Painted and anodised housings of up to 3 kg are pushed by hand, with about 30 N, against this edge on a steel plate, so that each lies in the same place for measuring. It must not mark them. Measured from the contact line, the plate ends 10 mm behind it, and three M4 screws come up through the plate 4 mm behind it, one in the middle and one 141 mm to either side. They stand 8.5 mm out of the plate, which reaches 150 mm to the right of the middle screw. A sensor sweeps over the edge, at its lowest 20 mm above the plate. The firm builds 20 machines a year, with one each.

Acetal is softer than the housings' coats and lets them slide along it, so the stop is milled from acetal strip.

It is 15 mm high, which leaves 5 mm under the sensor at its lowest, and 8 mm wide, which ends 2 mm inside the plate's edge. An M4 thread in the middle of that width has 2 mm of plastic on each side.

The length is 298 mm. The threads are 10 mm deep and open only at the bottom, so no screw head stands in the sensor's way or catches a part.

The middle screw matters. With it, 30 N halfway between two screws bends the strip by 1 mm at most, taking the screws as plain pivots. With the end screws alone the span doubles, and the bend would be eight times that.

A 1 mm chamfer round the top leads in a part that is lowered against the stop.

The model, in FreeCAD:

```python
"""Rear stop. The plate's top is z = 0, the middle screw stands at x = y = 0, and the contact line is at y = -4."""

import FreeCAD as App
import Part
from FreeCAD import Vector

PITCH = {3: 0.5, 4: 0.7, 5: 0.8, 6: 1, 8: 1.25}
TAP_DRILL = {3: 2.5, 4: 3.3, 5: 4.2, 6: 5, 8: 6.8}
STOP_W, STOP_H, STOP_INSET, STOP_CHAMFER = 8, 15, 8, 1
REAR_STOP_L = 298


def stop_holes(length):
    reach = length / 2 - STOP_INSET
    return (-reach, 0, reach)


def tapped(shape, places, m, deep):
    """Threads at their major diameter; a blind one is drilled two pitches deeper."""
    for place in places:
        shape = shape.cut(Part.makeCylinder(m / 2, deep, place))
        shape = shape.cut(Part.makeCone(m / 2 + 0.2, m / 2, 0.2, place))
        shape = shape.cut(Part.makeCylinder(TAP_DRILL[m] / 2, deep + 2 * PITCH[m], place))
    return shape


length = REAR_STOP_L

stop = Part.makeBox(length, STOP_W, STOP_H, Vector(-length / 2, -STOP_W / 2, 0))
top_edges = [e for e in stop.Edges if e.CenterOfMass.z > STOP_H - 0.01]
stop = stop.makeChamfer(STOP_CHAMFER, top_edges)  # leads the part in
stop = tapped(stop, [Vector(x, 0, 0) for x in stop_holes(length)], 4, 10)

result = stop
Part.show(result)
```
